A glass code disc must turn true with a motor's shaft, at a height that is set during assembly. Datum: the disc's underside, z rearward, on the shaft's axis.

- Shaft stub: 7.99 diameter from z = -5 to 6.5, with a flat 3.5 from the axis over z = 0 to 6.5.
- Disc: 35 outside, 1 thick, 1.9 g; bore 16.1 with a flat 7.55 from the axis, in line with the stub's. It is centred by camera and bonded.
- The height must adjust 2 mm either way, and then lock.
- Fixed parts lie at z = -5 and z = 8.5; below the disc, a board's edge is 10.5 from the axis.
- Speed 4500 rpm; acceleration up to 150,000 rad/s².
- 20,000 needed yearly.

Height adjustment rules out a fixed shoulder, so the hub slides on the stub and a set screw locks it. The hub runs from z = -3 to 6.5, which leaves 2 mm to the fixed parts at each end.

The M3 screw bears on the stub's flat, so it also sets the angle. Accelerating the disc takes about 0.05 N m and the hub itself another 0.03; the screw on its flat resists these 0.08 N m without relying on friction alone. The neck's own flat lies 7.5 from the axis. A 4 mm screw ends flush with it only at its nominal length: it may be 0.24 longer, and the disc, which goes on over it, has just 0.05 to spare there. The screw is therefore 3 mm long; it ends 1 mm below the flat and has 2.5 mm of thread.

That flat also sets the disc's angle. The neck is 16 across, which gives the disc 0.05 all round for centring. A flange of 19 provides a bonding ledge about 1.5 wide and clears the board by 1 mm.

Disc seat, neck and bore are turned from 6061 bar in one chucking, so they run true to each other. The flat and the thread are then milled.

CAD program (build123d, mm):

```python
"""Disc hub. Its set screw bears on the stub's flat, and its own flat clocks the disc."""

from build123d import *

LEAD_IN = 0.3
STUB_FLAT = 3.5
HUB_D, HUB_FLANGE_T, HUB_L, HUB_NECK_D, HUB_BORE = 19, 3, 9.5, 16, 8
HUB_SCREW_L, HUB_SCREW_Z, HUB_SCREW_SUNK = 3, 6.7, 1  # sunk below the neck's flat, so that the disc passes over the screw
HUB_FLAT = STUB_FLAT + HUB_SCREW_L + HUB_SCREW_SUNK
UP = (Align.CENTER, Align.CENTER, Align.MIN)


def outline(*corners, plane=Plane.XZ):
    """A closed sketch through corners (u, v) or (u, v, fillet radius); on XZ it is the half section of a round piece."""
    with BuildSketch(plane) as sketch:
        Polygon(*[corner[:2] for corner in corners], align=None)
        for u, v, radius in (corner for corner in corners if len(corner) == 3):
            fillet(sketch.vertices().sort_by_distance((u, v, 0))[0], radius)
    return sketch.sketch


def hub_corners():
    """Outside and bore of the disc hub, from the underside of its flange at z = 0."""
    c = LEAD_IN
    return ([(HUB_D / 2 - c, 0), (HUB_D / 2, c), (HUB_D / 2, HUB_FLANGE_T), (HUB_NECK_D / 2, HUB_FLANGE_T), (HUB_NECK_D / 2, HUB_L - c), (HUB_NECK_D / 2 - c, HUB_L)],
            [(HUB_BORE / 2 + c, 0), (HUB_BORE / 2, c), (HUB_BORE / 2, HUB_L)])


outside, bore = hub_corners()
with BuildPart() as hub:
    revolve(outline(*outside, *bore[::-1]), Axis.Z)
    with Locations((0, HUB_FLAT, HUB_FLANGE_T)):
        Box(HUB_D, HUB_D, HUB_L, align=(Align.CENTER, Align.MIN, Align.MIN), mode=Mode.SUBTRACT)
    with Locations(Location((0, 0, HUB_SCREW_Z), (-90, 0, 0))):
        Cylinder(3 / 2, HUB_D, align=UP, mode=Mode.SUBTRACT)

result = hub.part
```
